A gas cylinder helps a robot's shoulder and pulls with up to 23 kN. One of these pins holds each of its ends, and the same piece must serve both places.

- Fixed end, measured from the eye's outer face: the eye, 36 mm wide, holds two needle bearings with 30 mm inner rings. At 37 mm begins a blind casting bore of 29.97 mm, 44 mm deep, with an M12 thread behind it.
- Moving end: a fork 80 mm wide over its outer faces, with one 18 mm wide bearing in each leg. Between the legs is a 42 mm casting ear with a 29.97 mm through bore.
- The pin turns in neither casting. The inner rings must slip on by hand.
- Fitters must be able to draw it out on site, from the open side.
- 200 a year.

The fixed end governs, because the pin is a cantilever there. The eye's middle lies 19 mm from the casting: 23 kN × 19 mm = 437 Nm. A 30 mm pin with a 14 mm bore bends at about 173 MPa, which asks for 42CrMo4, hardened and ground.

I grind one diameter, 29.99 mm, over the whole 82 mm. It slips through the 30 mm rings and is 0.02 mm tight in the castings, so no step is needed.

The 42 mm head leaves 1 mm beside the eye. An M12 screw passes through the 14 mm bore and keeps the pin in, by the thread behind the blind bore or by a nut at the other end.

A tight pin in a blind hole can't be knocked out. The head therefore has an M16 thread, 30 mm deep, for a puller. The gas must be let out before the pin is drawn: even with the arm upright, the cylinder pulls on it with 16 kN.

CAD program (CadQuery, mm):

```python
"""Balancer pin."""

import cadquery as cq

G6 = 0.01  # off the seat of an inner ring that slips on
PIPE_THREAD = 9.73  # G1/8 and R1/8
PITCH = {3: 0.5, 4: 0.7, 5: 0.8, 6: 1, 8: 1.25, 10: 1.5, 12: 1.75, 16: 2, 20: 2.5, PIPE_THREAD: 0.907}
PIN_D = 30
PIN_LENGTH = 82
PIN_HEAD = (42, 6)
PULLER_THREAD = (16, 30)  # in the pin's head: a puller's spindle draws the pin with 26 kN, a fifth of what the thread bears


def make_balancer_pin():
    """A screw through it keeps it in, and a puller in its thread draws it out.

    Z = 0 is the head's underside, 1 mm outside the eye's outer face; the shank runs from there to Z = -82.
    """
    thread, depth = PULLER_THREAD
    head = cq.Workplane("XY").circle(PIN_HEAD[0] / 2).extrude(PIN_HEAD[1]).edges("%CIRCLE").chamfer(1)
    shank = cq.Workplane("XY").circle((PIN_D - G6) / 2).extrude(-PIN_LENGTH).faces("<Z").edges().chamfer(1)
    return (
        head.union(shank)
        .faces(">Z")
        .workplane(origin=(0, 0, PIN_HEAD[1]))
        .cboreHole(thread - PITCH[thread], thread, depth)
    )


result = make_balancer_pin()
```
